This is the skin round the back of an indoor robot, from one wheel to the other. Positions count from the floor midway between the wheels, x left, y rear.

- It rests on M4 pillars, 174 high, at (±68, 418), (±200, 388), (±268, 285), (±268, 145). A top cover lies on it at 177, with a plug at (-226, 358) that needs 30 mm.
- It stands round a base plate 602 × 907 mm, 25 to 31 high, and meets wheel liners of radius 98, centred 95 high.
- It must let through a battery door 167 × 93 mm, centred 105 high, and a charging face 63 × 35 mm at x = 140, 80 high.
- Each corner holds a lamp 105 × 19.5 mm, 149 high. The right one also has a stop button's well, 60 × 40, 88 high.
- A 119 × 37 mm cover sits flush in the right side at y = 240, 126 high.
- A rubber bumper is bonded round its foot, 30 to 54 high, over a switch strip whose lead comes in at x = -50, 42 high. The wheel liners' M4 screws pass through the foot on both sides at y = 128, 42 high.

500 are made a year, and they get knocked.

Openings in the back, both corners and one side decide how this piece is moulded. It is ABS, 3 mm thick, injection moulded lying diagonally, so that two slides form the whole wall and each draws out along one corner.

The openings in the back must follow those slides. The door's sides and the charging opening therefore run out at 45°, and the latter is 78 mm wide for a 63 mm face. The side cover's opening has bevelled ends for the same reason.

Lamps and side cover lie in rebates 1.6 mm deep, on ledges 3 mm wide, and are bonded flush. The wall leans in by 2.3 mm from foot to shoulder, which gives about 1° of draft. At the top it slopes inward to a ledge, 3 mm thick and 18 mm wide, with eight 4.5 mm holes. The top cover's screws pass through them into the pillars, so the shell needs no screws of its own. It is painted after moulding.

CAD program (CadQuery, mm):

```python
"""Rear shell."""

import math
import cadquery as cq

BODY_W, BODY_L, END_R, CORNER_R = 609, 914, 900, 170
CORNER = (BODY_W / 2 - CORNER_R, BODY_L / 2 - END_R + math.sqrt((END_R - CORNER_R) ** 2 - (BODY_W / 2 - CORNER_R) ** 2))
WALL = 3
ROOT_R = 1.3
SKIRT_Z, SHOULDER_Z, LEDGE_Z = 28, 162, 177
LEAN, SHOULDER_IN, LEDGE_IN, FACET = 2.3, 26, 44, (3.2, 2)
PANEL_Z, LAMP_Z, WINDOW_TOP = 75, 139, 159.5
REAR_LAMP_W = 106
REBATE = 1.6
LEDGE = 3
CUP = (60, 40)
CUP_Z = 88
ARCH_Z = 95
ARCH_R = 98
ARCH_X = 240
ARCH_SCREW = (128, 42)
BUMPER_Z = (30, 54)
COVER_SCREWS = [(s * x, -y) for x, y in ((68, 418), (200, 388), (268, 285), (268, 145)) for s in (1, -1)]
BUTTON_AT = (226, -358)
DOOR_W = 168
DOOR_Z = (58, 152)
CHARGE_X, CHARGE_Z, CHARGE = 140, 80, (64, 36)
SIDE_COVER_AT, SIDE_COVER = (240, 126), (120, 38)  # behind the right wheel
STRIP_LEAD_X = 50


def body_plan(inset, z):
    """Straight sides, crowned ends and round corners."""
    x, y = CORNER
    r = CORNER_R - inset
    turn = math.acos(x / (END_R - CORNER_R))
    side, end = x + r, BODY_L / 2 - inset
    bend_x, bend_y = x + r * math.cos(turn / 2), y + r * math.sin(turn / 2)
    meet_x, meet_y = x + r * math.cos(turn), y + r * math.sin(turn)
    return (
        cq.Workplane("XY", origin=(0, 0, z))
        .moveTo(side, y)
        .threePointArc((bend_x, bend_y), (meet_x, meet_y))
        .threePointArc((0, end), (-meet_x, meet_y))
        .threePointArc((-bend_x, bend_y), (-side, y))
        .lineTo(-side, -y)
        .threePointArc((-bend_x, -bend_y), (-meet_x, -meet_y))
        .threePointArc((0, -end), (meet_x, -meet_y))
        .threePointArc((bend_x, -bend_y), (side, -y))
        .close()
        .val()
    )


def hull(rows):
    """The body's plan, lofted through rows of (inset, height)."""
    return cq.Workplane(obj=cq.Solid.makeLoft([body_plan(inset, z) for inset, z in rows], True))


def lean(z):
    """How far the shell's wall has leant in at this height."""
    return LEAN * (z - SKIRT_Z) / (SHOULDER_Z - SKIRT_Z)


def wall_hull(inset, low, high):
    return hull([(inset + lean(low), low), (inset + lean(high), high)])


def rounded(width, height, radius):
    return cq.Sketch().rect(width, height).vertices().fillet(radius)


CLEAR = {3: 3.4, 4: 4.5, 5: 5.5, 6: 6.6, 8: 9}


def shell_body():
    """The outer skin, solid."""
    return hull([
        (0, SKIRT_Z),
        (lean(SHOULDER_Z - FACET[1]), SHOULDER_Z - FACET[1]),
        (LEAN + FACET[0], SHOULDER_Z + FACET[1]),
        (SHOULDER_IN, LEDGE_Z),
    ])


def shell_room():
    """What the core of the mould fills."""
    knee = SHOULDER_Z - 2
    return (
        hull([(WALL + lean(SKIRT_Z - 5), SKIRT_Z - 5), (WALL + lean(knee), knee), (SHOULDER_IN + 1, LEDGE_Z - WALL)])
        .edges()
        .filter(lambda edge: abs(edge.Center().z - knee) < 0.01)
        .fillet(ROOT_R)
    )


def arch_openings():
    """The wheel openings, and the slots that pass over the arch screws."""
    y, z = ARCH_SCREW
    radius = ARCH_R + 0.2
    # a half round on two legs that spread a little
    arch = (
        cq.Workplane("YZ", origin=(ARCH_X - 5, 0, 0))
        .moveTo(-radius, ARCH_Z)
        .threePointArc((0, ARCH_Z + radius), (radius, ARCH_Z))
        .lineTo(radius + 1.5, 10)
        .lineTo(-radius - 1.5, 10)
        .close()
        .extrude(90)
    )
    slots = (
        cq.Workplane("YZ", origin=(BODY_W / 2 - 10, 0, 0))
        .placeSketch(cq.Sketch().push([(y, z - 12), (-y, z - 12)]).trapezoid(10, 40, 88))
        .extrude(20)
    )
    return arch.union(slots).mirror("YZ", union=True)


def behind(depth):
    """All that lies deeper than this under the wall's face, round the windows."""
    return wall_hull(depth, PANEL_Z - 15, WINDOW_TOP + 15)


def corner_plane(side, z):
    """A workplane inside a rear corner that faces out along the diagonal."""
    plane = cq.Plane(origin=(side * CORNER[0], CORNER[1], z), xDir=(-1, side, 0), normal=(side, 1, 0))
    return cq.Workplane(plane).workplane(offset=100)


def corner_cone(side, inset):
    """The corner's wall."""
    low, high = SKIRT_Z, WINDOW_TOP + 25
    return (
        cq.Workplane("XZ", origin=(side * CORNER[0], CORNER[1], 0))
        .polyline([(0, low), (CORNER_R - inset - lean(low), low), (CORNER_R - inset - lean(high), high), (0, high)])
        .close()
        .revolve(360, (0, 0), (0, 1))
    )


def rear_lamp_window(side, shrink=0.0):
    return (
        corner_plane(side, (WINDOW_TOP + LAMP_Z) / 2)
        .placeSketch(rounded(REAR_LAMP_W - 2 * shrink, WINDOW_TOP - LAMP_Z - 2 * shrink, 5 - shrink))
        .extrude(220)
    )


def rear_opening(x, y, z, width, height):
    """Runs out through the back along the left diagonal, as the mould's slide does; its size holds at y."""
    outline = cq.Workplane("XZ", origin=(x - 12, y - 12, z)).rect(width, height).val()
    face = cq.Face.makeFromWires(outline)
    face = face.fillet2D(5, face.Vertices())
    return cq.Workplane(obj=cq.Solid.extrudeLinear(face, cq.Vector(24, 24, 0)))


def door_opening():
    half = cq.Workplane("XY", origin=(0, 400, 0)).box(200, 100, 200, centered=False)
    left = rear_opening(0, BODY_L / 2 - 8, sum(DOOR_Z) / 2, DOOR_W, DOOR_Z[1] - DOOR_Z[0]).intersect(half)
    return left.mirror("YZ", union=True)


def charge_opening():
    return rear_opening(CHARGE_X, 443, CHARGE_Z, CHARGE[0] + 14, CHARGE[1])


def side_opening(shrink=0.0):
    """Its ends are bevelled, so that the mould's diagonal slide draws out of it; its size holds on the wall's face."""
    inner, outer = [
        rounded(SIDE_COVER[0] + 2 * (out - shrink), SIDE_COVER[1] - 2 * shrink, 6 - shrink) for out in (-8, 2)
    ]
    return (
        cq.Workplane("YZ", origin=(lean(SIDE_COVER_AT[1]) - BODY_W / 2 + 8, *SIDE_COVER_AT))
        .placeSketch(inner, outer.moved(cq.Location((0, 0, -10))))
        .loft(ruled=True)
    )


def bare_shell():
    """One U of the body between the wheel arches, drawn at the front."""
    # the switch strip's lead comes in behind the bumper
    strip_lead = (
        cq.Workplane("XZ", origin=(STRIP_LEAD_X, 12 - BODY_L / 2, BUMPER_Z[0]))
        .placeSketch(cq.Sketch().trapezoid(10, 34, 88))
        .extrude(15)
    )
    ledge = cq.Workplane("XY", origin=(0, 0, LEDGE_Z - 5))
    return (
        shell_body()
        .cut(shell_room())
        .cut(hull([(LEDGE_IN, LEDGE_Z - 10), (LEDGE_IN, LEDGE_Z + 1)]))
        .cut(arch_openings())
        .cut(strip_lead)
        .cut(ledge.pushPoints(COVER_SCREWS).circle(CLEAR[4] / 2).extrude(6))
        .cut(cq.Workplane("XY", origin=(*BUTTON_AT, LEDGE_Z - 5)).circle(15).extrude(6))
        .solids("<Y")
    )


def make_rear_shell():
    shell = bare_shell().rotate((0, 0, 0), (0, 0, 1), 180)
    for side in (1, -1):
        shell = shell.cut(rear_lamp_window(side).cut(corner_cone(side, REBATE))).cut(rear_lamp_window(side, LEDGE))
    return (
        shell
        .cut(corner_plane(-1, CUP_Z).slot2D(*CUP).extrude(220))
        .cut(door_opening())
        .cut(charge_opening())
        .cut(side_opening().cut(behind(REBATE)))
        .cut(side_opening(LEDGE))
    )


result = make_rear_shell()
```
